- Position: inside a tall, hollow, welded steel leg that carries one end of a measuring machine's beam.
- Job: keep the leg's two broad walls working together and at their distance.
- Datum: the leg's centre, at the underside of this piece.
- Broad walls: 12 mm mild steel, inner faces at y = ±113 mm.
- Narrow end walls: inner faces at x = ±443 mm, leaning inward by 14.5° as they rise.
- Cables and hoses rise through at x = -145 to -105, y = -85 to +25. A fitter must also reach through by hand to guide them.
- Worst load: 600 N along y at the beam, 1,240 mm higher. Bearings at the leg's foot, 648 mm below the datum, take this side force. The foot can tilt about x; the support under the beam's far end keeps the leg upright.
- The leg is heated to 600 °C after welding.
- Yearly need: 20.

The foot can tilt, so the leg's bending grows from the bearings upward: the side load puts 600 x 0.648 = 389 N m into the leg at this height. The walls' mid-planes are 238 mm apart, so they carry it as about 1.6 kN up and down. The rib has to keep them in step.

It is a flat plate, 852 x 226 x 12 mm, laser-cut from S235. The same steel and thickness as the walls weld easily and go through the stress relief together. Its long edges meet both walls and are welded there.

The ends stop at x = ±426 mm, at least 14 mm short of the leaning walls. So they are cut square, with no bevel to fit.

One opening, 220 x 150 mm with 25 mm corners, spans x = -180 to 40 and y = -100 to 50. It clears the cables and admits a hand. Beyond it 632 mm of the length still runs unbroken from wall to wall. Only 13 mm is left beside the opening at one wall, and that strip merely carries the weld past.

CAD program (FreeCAD, mm):

```python
"""Lower leg rib."""

import math

import FreeCAD as App
import Part
from FreeCAD import Vector

TABLE_W = 2500
LAND_Y = 2250
GUIDE_Y = (LAND_Y + TABLE_W) / 2
SHEET = 2
LEG_LOW = 958
LEG_NECK = 2290
LEG_FOOT_X = 655
LEG_NECK_X = 310
LEG_SLOPE = (LEG_FOOT_X - LEG_NECK_X) / (LEG_NECK - LEG_LOW)
LEG_ANGLE = math.atan(LEG_SLOPE)
LEG_WALL = 12
LEG_RIB_Z = (1320, 1820)
DUCT_X, DUCT_Y, DUCT_L, DUCT_W = -130, 2350, 150, 60  # cable way up the leg; the rib's opening is longer in x, for a hand
SPACER_LONG = 100


def leg_x(z):
    """Half the length of the drive leg's cover at a height."""
    return LEG_FOOT_X - LEG_SLOPE * (z - LEG_LOW)


def core_x(z):
    """Half the length of the steel box under it."""
    return leg_x(z) - (SPACER_LONG + SHEET) / math.cos(LEG_ANGLE)


def both(size):
    return (-size, size)


def window(x, y, length, width, radius, depth):
    box = Part.makeBox(length, width, depth, Vector(x - length / 2, y - width / 2, 0))
    corners = [e for e in box.Edges if e.BoundBox.ZLength > depth / 2]
    return box.makeFillet(radius, corners)


def block(x, y, z):
    """A box between pairs of limits."""
    return Part.makeBox(x[1] - x[0], y[1] - y[0], z[1] - z[0], Vector(x[0], y[0], z[0]))


def make_leg_rib(z):
    plate = block(both(round(core_x(z) - 30)), both((TABLE_W - LAND_Y) / 2 - LEG_WALL), (0, LEG_WALL))
    return plate.cut(window(DUCT_X + 60, DUCT_Y - GUIDE_Y, 3 * DUCT_W + 40, DUCT_L, 25, LEG_WALL))


def make_lower_leg_rib():
    return make_leg_rib(LEG_RIB_Z[0])


result = make_lower_leg_rib()
Part.show(result)
```
